- Returns the spark current of a grill's igniter from the electrode to an earth wire.
- Sits on the outside of a cast wall at up to 250 °C, round the electrode's M8 threaded sleeve, under its nut (13 mm across flats, 6.8 mm thick).
- Wire: ends in a standard push-on connector for a 6.3 x 0.8 mm tab, pushed on square to the wall.
- Room, measured from the electrode's axis: 13 mm to either side, 14 mm up, 22 mm down.
- Rain and grease reach it, and contact must stay good for years.
- 20,000 a year.

The connector fixes the sheet at 0.8 mm, and the job asks for a good conductor that springs a little. I use brass C260, pierced, blanked and folded. Bare brass would tarnish, and tin melts at 232 °C, below the wall's temperature. So it gets 5 µm of nickel.

The plate is 16 x 18 mm with an 8.4 mm hole. The nut is 15 mm across its corners, so it lies wholly on the plate.

The tab is 6.3 mm wide and folds up from one short edge, 12 mm from the axis, to stand 11.4 mm off the wall. That leaves 4 mm between it and the nut's corners for the connector, and nearly 10 mm of straight tab. Fitted with the tab downward, it uses the side where there is most room.

On a plain rectangle, square corners would make the connector hard to start, and the connector's bump would find no hole to snap into, so only friction would hold it. So the tab has 1 mm x 45° off both corners of its end, and a 1.8 mm hole on its middle line, 4.5 mm from that end. Both come with the piercing and blanking.

CAD program (FreeCAD, mm):

```python
"""Earth lug."""

import math

import FreeCAD as App
import Part
from FreeCAD import Vector

THIN_SHEET = 0.8

t = THIN_SHEET
out = 9 + 3 + t / 2  # outer face of the upright tab
top = 11 + t / 2
width = 6.3

plate = Part.makeBox(16, 18, t, Vector(-8, -9, 0))
plate = plate.makeFillet(4, [e for e in plate.Edges if e.BoundBox.ZLength > t / 2])
plate = plate.cut(Part.makeCylinder(4.2, t))

# a 6.3 mm push-on tab, with an inside radius of one thickness
x = -width / 2
bend = Vector(x, out - 2 * t, 2 * t)
diagonal = Vector(0, math.sqrt(0.5), -math.sqrt(0.5))
p1 = Vector(x, 8, 0)
p2 = Vector(x, out - 2 * t, 0)
p3 = Vector(x, out, 2 * t)
p4 = Vector(x, out, top)
p5 = Vector(x, out - t, top)
p6 = Vector(x, out - t, 2 * t)
p7 = Vector(x, out - 2 * t, t)
p8 = Vector(x, 8, t)
profile = Part.Wire([
    Part.LineSegment(p1, p2).toShape(),
    Part.Arc(p2, bend + diagonal * (2 * t), p3).toShape(),
    Part.LineSegment(p3, p4).toShape(),
    Part.LineSegment(p4, p5).toShape(),
    Part.LineSegment(p5, p6).toShape(),
    Part.Arc(p6, bend + diagonal * t, p7).toShape(),
    Part.LineSegment(p7, p8).toShape(),
    Part.LineSegment(p8, p1).toShape(),
])
tab = Part.Face(profile).extrude(Vector(width, 0, 0))

# bevelled corners start the connector, and its bump snaps into the hole
corners = [
    e for e in tab.Edges
    if e.BoundBox.ZMin > top - 0.01 and e.BoundBox.XLength < 0.01
]
tab = tab.makeChamfer(1, corners)
tab = tab.cut(
    Part.makeCylinder(1.8 / 2, 3 * t, Vector(0, out - 2 * t, top - 4.5), Vector(0, 1, 0))
)

result = plate.fuse(tab).removeSplitter()
Part.show(result)
```
